Wires run through a pocket in the side of an arm bracket, and twelve lids a year are needed to close these pockets against the sea. From the joint's axis, the pocket is 33 mm in radius and tapers to a 10 mm radius 74 mm away, with an O-ring in a groove 2.5 mm outside its edge; the bracket's flat face follows the same taper, from 47 mm radius at the axis to two 10 mm corners, 16 mm to each side and 79 mm away. The lid must also carry an oil valve with an M12 x 1.5 thread on the joint's axis. Oil inside may stand 1 bar above the sea, and the lid comes off for wiring.

One bar over the sealed area, some 6,000 mm2, pushes with about 600 N. Eight M3 screws share that at 75 N each, and they stand all round outside the O-ring so that it stays evenly pressed.

The lid follows the bracket's outline, so no edge sticks out to snag. Its rim is 4 mm thick, enough under the screw heads. Over the pocket it rises to 8 mm, mainly to give the valve's M12 x 1.5 thread five full turns. The raised field reaches 2 mm past the pocket, and its upper edge has a 3 mm chamfer. The underside is flat, because the groove is in the bracket.

Twelve a year don't pay for a die, so I mill it from 6061 plate, tumble the edges and hard anodise it.

CAD program (build123d, mm):

```python
"""Bracket cap."""

from functools import cache
from math import acos, atan2, cos, degrees, hypot, radians, sin, tan
from build123d import *

def polar(r, angle):
    return r * cos(radians(angle)), r * sin(radians(angle))


def both_sides(*spots):
    return [(side * x, y) for x, y in spots for side in (-1, 1)]


CLEAR = {2.5: 2.9, 3: 3.4, 4: 4.5, 5: 5.5, 6: 6.6, 8: 9}  # ISO 273, medium
DRILL_POINT = 140
PORT = 12  # M12 x 1.5 ports for connectors and valves
COVER_BEVEL = 3
COVER_SCREW = 3
LINK_FLANGE = 94
FOOT = 89
CHEEK_HEEL = 16
HEEL_R = 10
POCKET_R = 33
POCKET_END = 74
BRACKET_CAP, BRACKET_CAP_RIM = 8, 4
BRACKET_CAP_HOLES = both_sides(polar(43, 60), polar(43, 0), (31, -46), (CHEEK_HEEL + 5, 5 - FOOT))


def top_face(z):
    return Plane.XY.offset(z)


def sunk(face, spots, *steps, point=False, angle=DRILL_POINT):
    """Holes into a face at the spots: steps of (diameter, depth), ending flat or in a drill's point."""
    outline, top = [(0, 0)], 0
    for d, depth in steps:
        outline += [(d / 2, 0, -top), (d / 2, 0, -depth)]
        top = depth
    tip = top + point * steps[-1][0] / 2 / tan(radians(angle / 2))
    tool = Solid.revolve(Face(Wire.make_polygon([*outline, (0, 0, -tip)])), 360, Axis.Z)
    add([face.location * Pos(*spot) * tool for spot in spots], mode=Mode.SUBTRACT)


def slab(outline, plane, thick, mode=Mode.ADD):
    extrude(plane * outline, amount=thick, dir=plane.z_dir, mode=mode)


def belt_outline(*wheels):
    """What a taut belt would enclose round the wheels (x, y, radius), listed anticlockwise."""
    runs = []
    for (x0, y0, r0), (x1, y1, r1) in zip(wheels, wheels[1:] + wheels[:1]):
        normal = degrees(atan2(y1 - y0, x1 - x0) - acos((r0 - r1) / hypot(x1 - x0, y1 - y0)))
        runs.append((normal, Vector(x0, y0) + Vector(polar(r0, normal)), Vector(x1, y1) + Vector(polar(r1, normal))))
    with BuildSketch() as outline:
        with BuildLine():
            for (normal, start, end), (_, following, _) in zip(runs, runs[1:] + runs[:1]):
                Line(start, end)
                TangentArc(end, following, tangent=polar(1, normal + 90))
        make_face()
    return outline.sketch


def cheek_outline(inset=0):
    heel = HEEL_R - FOOT
    return belt_outline((0, 0, LINK_FLANGE / 2 - inset), (-CHEEK_HEEL, heel, HEEL_R - inset), (CHEEK_HEEL, heel, HEEL_R - inset))


def pocket_outline(outset=0):
    return belt_outline((0, 0, POCKET_R + outset), (0, -POCKET_END, HEEL_R + outset))


@cache
def make_bracket_cap():
    with BuildPart() as cap:
        slab(cheek_outline(), Plane.XY, BRACKET_CAP_RIM)
        slab(pocket_outline(2), Plane.XY, BRACKET_CAP)
        chamfer(cap.edges().group_by(Axis.Z)[-1], COVER_BEVEL)
        sunk(top_face(BRACKET_CAP_RIM), BRACKET_CAP_HOLES, (CLEAR[COVER_SCREW], BRACKET_CAP_RIM))
        sunk(top_face(BRACKET_CAP), [(0, 0)], (PORT, BRACKET_CAP))
    return cap.part


result = make_bracket_cap()
```
